A carton gripper presses on the carton's lid while the arm swings. This part is the soft face between the metal plate and the cardboard.

- The plate above it is 460 x 180 mm with 20 mm corners, and flat. The pad is glued to it before the plate is screwed on.
- Four M6 button-head screws hold that plate to its cylinder, at 24 mm either side of the middle along the plate and 13 mm across it. Their heads are 10.5 mm wide and stand 3.3 mm below the plate. They must stay reachable and never touch the carton.
- The force is 483 N at most. The carton lies under about 280 x 180 mm of the plate.
- It must grip the lid without marking it, at 5 to 45 °C.
- 300 a year.

Over 280 x 180 mm, 483 N makes less than 0.01 N/mm², so cardboard is in no danger as long as the force is spread and nothing hard stands out. A flat rubber sheet does both, and grips.

I take 5 mm NBR. The pad is drawn in the usual black sheet, which is filled with carbon black and can smudge a lid, so it must change to a pale non-marking grade. The screw heads are 3.3 mm high, so they lie 1.7 mm behind the rubber's face. Four 13 mm holes clear the 10.5 mm heads and let the key in, so the plate comes off with its pad on.

The outline follows the plate, 460 x 180 mm with 20 mm corners. No metal edge is left bare over the carton, and no rubber hangs over to catch and peel.

Outline and holes are cut from sheet in one plane, so no mould is needed.

The part in CadQuery (millimetres):

```python
"""Hold-down pad."""

import cadquery as cq


def corners_of(x, y, centre=(0, 0)):
    return tuple((centre[0] + i * x, centre[1] + j * y) for i, j in ((1, 1), (-1, 1), (-1, -1), (1, -1)))


PAD, PAD_THICK, PAD_SCREWS = (460, 180), 5, corners_of(24, 13)

result = (
    cq.Workplane("XY")
    .rect(*PAD)
    .extrude(PAD_THICK)
    .edges("|Z")
    .fillet(20)
    .faces(">Z")
    .workplane(origin=(0, 0, PAD_THICK))
    .pushPoints(PAD_SCREWS)
    .hole(13)
)
```
